Two servo motors stick out behind a robot's elbow and need a guard on one side against knocks and people leaning on them during service. It mounts on a milled upright face with two M8 threads 40 mm apart in a level line; from the rear thread as datum, the upper motor reaches 222 mm back at the same height, and the lower one ends 284 mm back with its body from 76 to 206 mm below. The mounting face stands 18 mm outside the upper motor's flange, the guard should take a 150 N sideways push at its free end without touching the motors, and 20 are needed a year.

A full cover would trap the motors' heat and hide their plugs, so I use a flat bar in the shape of an L. It runs back along the upper motor, then turns down across the end of the lower one and finishes 226 mm below the screws.

It is laser-cut in one piece from 8 mm S235, 38 mm wide, and needs no bend or weld. The corner has a 45 mm radius on its middle line.

The weakest section is at the rear screw hole, where 29 mm of width is left. There 150 N x 277 mm / 309 mm³ = 134 MPa, and twist from the lower leg brings it to about 175 MPa, under the steel's 235. The free end gives by roughly 10 mm, less than the 18 mm gap. Two 9 mm holes suit the M8 threads, and the bar is painted.

The part in CadQuery (millimetres):

```python
"""Motor guard, drawn lying flat: x runs forward, y up, and z away from the motors, with the mounting side at z = 0.

The origin is on the elbow's axis; the rear screw hole is at x = 182, y = 440.6, a height that follows from the wrist's gears.
"""

import math
import cadquery as cq

ELBOW_RISE = 300
CLEAR = {3: 3.4, 4: 4.5, 5: 5.5, 6: 6.6, 8: 9, 10: 11, 12: 13.5, 16: 17.5, 20: 22}
WRIST_WHEEL = (2, 106)  # module, teeth
WRIST_PINION = (2, 52)
WRIST_MOTOR_Y = 72
GUARD_T = 8
GUARD_BOLTS = (182, 222)


def centres(a, b):
    module, teeth = a
    return module * (teeth + b[1]) / 2


WRIST_MOTOR_Z = ELBOW_RISE + math.sqrt(centres(WRIST_WHEEL, WRIST_PINION) ** 2 - WRIST_MOTOR_Y ** 2)

z = WRIST_MOTOR_Z
radius = 45  # of the bend, on the strip's centre line
half = 38 / 2  # half the strip's width

guard = (
    cq.Workplane("XY")
    .moveTo(242, z + half)
    .lineTo(-95 + radius, z + half)
    .tangentArcPoint((-95 - half, z - radius), relative=False)
    .lineTo(-95 - half, 215)
    .lineTo(-95 + half, 215)
    .lineTo(-95 + half, z - radius)
    .tangentArcPoint((-95 + radius, z - half), relative=False)
    .lineTo(242, z - half)
    .close()
    .pushPoints([(x, z) for x in GUARD_BOLTS])
    .circle(CLEAR[8] / 2)
    .extrude(GUARD_T)
)

result = guard
```
